- Hand grip for the clamp screws of a table's overhead frame. Three per table, 9,000 a year.
- Joined for good to a standard M8 x 25 hexagon screw: head 13 mm across flats and 5.3 mm high. Datum: the face under that head.
- The screw runs in a nut on a square tube and presses on a second tube inside. When tight, the nut's outer face is 16.7 mm from the datum.
- It must give about 600 N of clamping force, which takes roughly 1 N·m, by fingers and without tools.
- Wet or soapy hands, disinfectant, and warm air from dryers.
- It must not loosen on the screw over years of use.

The torque is small, so a small head will do. At 30 mm across, 1 N·m takes about 33 N from finger and thumb. Six shallow flutes, about 2 mm deep, keep wet fingers from slipping.

I mould it in black phenolic, pressed over the screw's head. Phenolic is hard, stands warmth and cleaning agents, and creeps little, so the hexagon stays tight in it. The flats carry the torque and need no glue or pin.

Plastic covers the screw's head by 3.7 mm and runs 4 mm down past the datum as a tapered collar, so the head is locked in both ways. At the flutes there are still about 5.5 mm outside the hexagon's corners.

The widest line is at the datum, and the mould parts there, with the sides sloping away from it. The top edge is rounded by 5 mm for the hand. When tight, the collar stays 12.7 mm clear of the nut.

The part in OpenSCAD (millimetres):

```openscad
// Knob. The mould parts at z = 0, where the bolt's head bears.

$fn = 96;

KNOB_D = 30;
KNOB_H = 13;
KNOB_STUD = 25;

eps = 0.01;

module hexagon(flats, height) {
    cylinder(d = flats / cos(30), h = height, $fn = 6);
}

module bolt(d, length, flats, head) {
    hexagon(flats, head);
    translate([0, 0, -length])
        cylinder(d = d, h = length + eps);
}

module knob_stud() {
    bolt(8, KNOB_STUD, 13, 5.3);
}

module body(fillet = 5) {
    top = KNOB_H - 4;
    top_r = KNOB_D / 2 - 0.5;
    lean = atan(0.5 / top);
    // centre of the arc that rounds the top edge
    cx = top_r - fillet * tan(45 - lean / 2);
    cz = top - fillet;
    steps = $fn / 4;

    rotate_extrude()
        polygon(concat(
            [[0, -4], [8, -4], [KNOB_D / 2, 0]],
            [for (i = [0:steps])
                let (a = lean + (90 - lean) * i / steps)
                [cx + fillet * cos(a), cz + fillet * sin(a)]],
            [[0, top]]
        ));
}

// finger flutes
module flutes() {
    for (a = [0:60:300])
        rotate(a)
            translate([KNOB_D / 2 + 3, 0, -KNOB_H])
                cylinder(r1 = 4.7, r2 = 5.3, h = 2 * KNOB_H);
}

difference() {
    body();
    flutes();
    knob_stud();
}
```
